- Carries one motor of a small four-rotor aircraft. Distances run from the aircraft's centre along the arm.
- Four arms meet at the centre at right angles. Two plates clamp them above and below, covering at least the middle 24 mm of the width to 49 mm, with M4 bolts at 20 and 54 mm.
- The fuselage opening it passes through is 30.6 mm wide.
- Motor axis at 360 mm, on the top face: base 44 mm across, four M3 threads 5 mm deep on a 25 mm circle, at 45° to the arm. An 8 mm shaft retainer projects 2.1 mm below the base.
- The motor's plug, 17 × 7.5 mm, passes down through the arm 21 mm inboard of that axis.
- A foot grips the flanks from 141 to 170 mm; it and two wire sleeves slide on from the inner end.
- A side brace is fixed on top by an M3 screw at 226.3 mm.
- Load: 39 N upward at the motor; rise there 15 mm at most.
- Mass: 165 g at most. Outdoor use. 800 a year.

Stiffness settles the thickness. A solid bar 30 mm wide and 6 mm thick, held at the outer bolt, rises 39 × 306³ / (3 × 71,000 × 540) = 9.7 mm. At 5 mm it would rise 16.8 mm and miss the limit.

I mill it from 7075-T6 plate, with all pockets from the underside. Two hollows outboard of the foot leave a 1.5 mm skin, where the moment has fallen; stress at their inner ends is about 73 MPa. I estimate 11 mm of rise with them, to be tested. A window between the root bolts saves more, since the plates cover it.

The end widens to a 51 mm round pad. It is hollowed to a 2 mm floor, so short M3 screws reach the motor, with a 10 mm hole for the retainer. A 22 × 9 mm slot passes the plug. The root is mitred to 90°, so four roots butt together.

CAD program (build123d, mm):

```python
"""Arm. It lies with its underside up."""

import math
from build123d import *

CUT = Mode.SUBTRACT
M3_HOLE = 3.4
ROUTER_R = 3.5  # inside corners of routed plates
ARM_REACH = 360  # centre to motor axis
ARM_W = 30
ARM_T = 6
ARM_ROOT_GAP, ARM_ROOT_R = 0.1, 2  # the four mitred roots butt together
ROOT_BOLTS_AT, ROOT_HOLE = (20, 54), 4.1
PAD_D, PAD_BLEND = 51, 6
PAD_HOLE = 10  # under the shaft's retainer
MOTOR_PCD = 25  # four M3, the standard base of this class of motor
LEAD_SLOT_AT, LEAD_SLOT_L, LEAD_SLOT_W, LEAD_SLOT_R = -21, 22, 9, 2.5  # from the motor axis; the motor's plug passes it
PAD_RECESS_D, PAD_FLOOR = 40, 2  # the pad is hollow from below
ARM_POCKET_FLOOR, ARM_HOLLOWS = 1.5, {196: (48, 16), 281: (82, 22)}  # so is the arm beyond the foot, where it bends least; place: size
ARM_POCKETS = [*[((at, 0), size, ROUTER_R, ARM_T - ARM_POCKET_FLOOR) for at, size in ARM_HOLLOWS.items()],
               ((ARM_REACH, 0), (PAD_RECESS_D, PAD_RECESS_D), PAD_RECESS_D / 2, ARM_T - PAD_FLOOR)]  # place, size, corner radius, depth
ROOT_WINDOW = (18, 14)  # between the root bolts, where the centre plates cover it
BRACE_X = 160
BRACE_AT = BRACE_X * math.sqrt(2)  # along the arm


def pockets(places, top):
    """What is milled out of a plate's top face; places: (place, size, corner radius, depth)."""
    with BuildPart() as room:
        for at, size, radius, depth in places:
            with BuildSketch(Plane.XY.offset(top)), Locations(at):
                if 2 * radius == size[0]:
                    Circle(radius)
                else:
                    RectangleRounded(*size, radius)
            extrude(amount=-depth)
    return room.part


tip, half = ARM_ROOT_GAP, ARM_W / 2
with BuildPart() as arm:
    with BuildSketch() as plan:
        Polygon((tip, 0), (tip + half, -half), (ARM_REACH, -half), (ARM_REACH, half), (tip + half, half), align=None)
        with Locations((ARM_REACH, 0)):
            Circle(PAD_D / 2)
        fillet(plan.vertices().filter_by_position(Axis.X, ARM_REACH - PAD_D / 2, ARM_REACH - 1), PAD_BLEND)
        fillet(plan.vertices().sort_by(Axis.X)[0], ARM_ROOT_R)
        with Locations((ARM_REACH + LEAD_SLOT_AT, 0)):
            RectangleRounded(LEAD_SLOT_L, LEAD_SLOT_W, LEAD_SLOT_R, mode=CUT)
        with Locations((sum(ROOT_BOLTS_AT) / 2, 0)):
            RectangleRounded(*ROOT_WINDOW, ROUTER_R, mode=CUT)
    extrude(amount=ARM_T)
    add(pockets(ARM_POCKETS, ARM_T), mode=CUT)
    with Locations(*[(at, 0) for at in ROOT_BOLTS_AT]):
        Hole(ROOT_HOLE / 2)
    with Locations((BRACE_AT, 0)):
        Hole(M3_HOLE / 2)
    with Locations((ARM_REACH, 0)):
        Hole(PAD_HOLE / 2)
        with PolarLocations(MOTOR_PCD / 2, 4, 45):
            Hole(M3_HOLE / 2)

result = arm.part
```
